Users in gloves turn this knob by hand, with up to 2 N m, to lock a laboratory mixer's clamping plate on its post. It grips an M6 hexagon screw, 30 mm long under a head 10 mm across flats and 4 mm high, whose tip must stand 20 mm out of the knob's inner face. With the screw tight, that face is 9 mm from a round boss of 44 mm diameter and 8 mm beyond the end of the plate; outward there is room for 40 mm. It is wiped with detergent and 70% ethanol, and 2,400 are made yearly.

Two newton metres in a wet glove needs wings rather than a knurl. Three wings reach a 19 mm radius; pushed at about 15 mm, each takes 2,000 / (3 x 15) = 44 N. They start 6 mm behind the hub's face and sweep back another 1.8 mm, which leaves fingers some 15 mm to the boss.

Phenolic is pressed over the screw. It is rigid, and the moulded-in hexagon head carries the torque. The head lies 10 to 14 mm from the hub's face, so 5 mm of phenolic covers it below the dished end.

The hub tapers from 15.8 to 15.4 mm and the wings have 1 degree of draft, so the knob leaves a mould that parts at the wings' lower tips. Fillets of 5 mm join the wings to the hub. Each wing has a small core hole from below. The knob is 21 mm long overall.

CAD program (CadQuery, mm):

```python
"""Knob."""

import math
import cadquery as cq

KNOB_R, KNOB_L, KNOB_HUB, KNOB_HUB_L, KNOB_WING, KNOB_DISH, KNOB_SWEEP = 19, 21, 16, 8, 5.5, 2, 2
STUD_L, STUD_OUT = 30, 20


def knob_stud():
    return make_hex_screw(STUD_L).translate((0, 0, STUD_L - STUD_OUT))


def make_hex_screw(length):
    shank = cq.Workplane("XY").circle(3).extrude(-length).faces("<Z").chamfer(0.6)
    return cq.Workplane("XY").polygon(6, 2 * 5 / math.cos(math.pi / 6)).extrude(4).union(shank)


wings = (
    cq.Sketch()
    .circle(KNOB_HUB / 2)
    .parray(KNOB_R / 2, 0, 360, 3)
    .rect(KNOB_R, KNOB_WING)
    .reset()
    .clean()
    .vertices()
    .filter(lambda v: math.hypot(v.X, v.Y) > KNOB_HUB / 2 + 0.1)
    .fillet(2)
    .reset()
    .vertices()
    .filter(lambda v: math.hypot(v.X, v.Y) < KNOB_HUB / 2 + 0.1)
    .fillet(5)
    .reset()
)

# the hub's face is z = 0
wing_plane = cq.Workplane("XY", origin=(0, 0, KNOB_HUB_L))
knob = wing_plane.placeSketch(wings).extrude(KNOB_L - KNOB_HUB_L, taper=1)
knob = knob.union(wing_plane.placeSketch(wings).extrude(-KNOB_SWEEP, taper=1))

# the wings sweep back from the hub
sweep = (
    cq.Workplane("XZ")
    .polyline([(KNOB_HUB / 2 + 1, KNOB_HUB_L - KNOB_SWEEP), (KNOB_R + 1, KNOB_HUB_L), (KNOB_R + 1, 0)])
    .close()
    .revolve(360, (0, 0, 0), (0, 1, 0))
)
hub = cq.Workplane(obj=cq.Solid.makeCone(KNOB_HUB / 2 - 0.3, KNOB_HUB / 2 - 0.1, KNOB_HUB_L))
knob = knob.cut(sweep).union(hub)

dish = (KNOB_R ** 2 + KNOB_DISH ** 2) / (2 * KNOB_DISH)
knob = knob.cut(cq.Workplane("XZ", origin=(0, 0, KNOB_L - KNOB_DISH + dish)).sphere(dish))

# cored from below
cores = (
    cq.Workplane("XY", origin=(0, 0, KNOB_HUB_L - KNOB_SWEEP))
    .polarArray(KNOB_R - 6, 0, 360, 3)
    .eachpoint(lambda loc: cq.Solid.makeCone(1.2, 1, 6).moved(loc), useLocalCoordinates=True)
)
knob = knob.cut(cores).cut(knob_stud())

result = knob
```
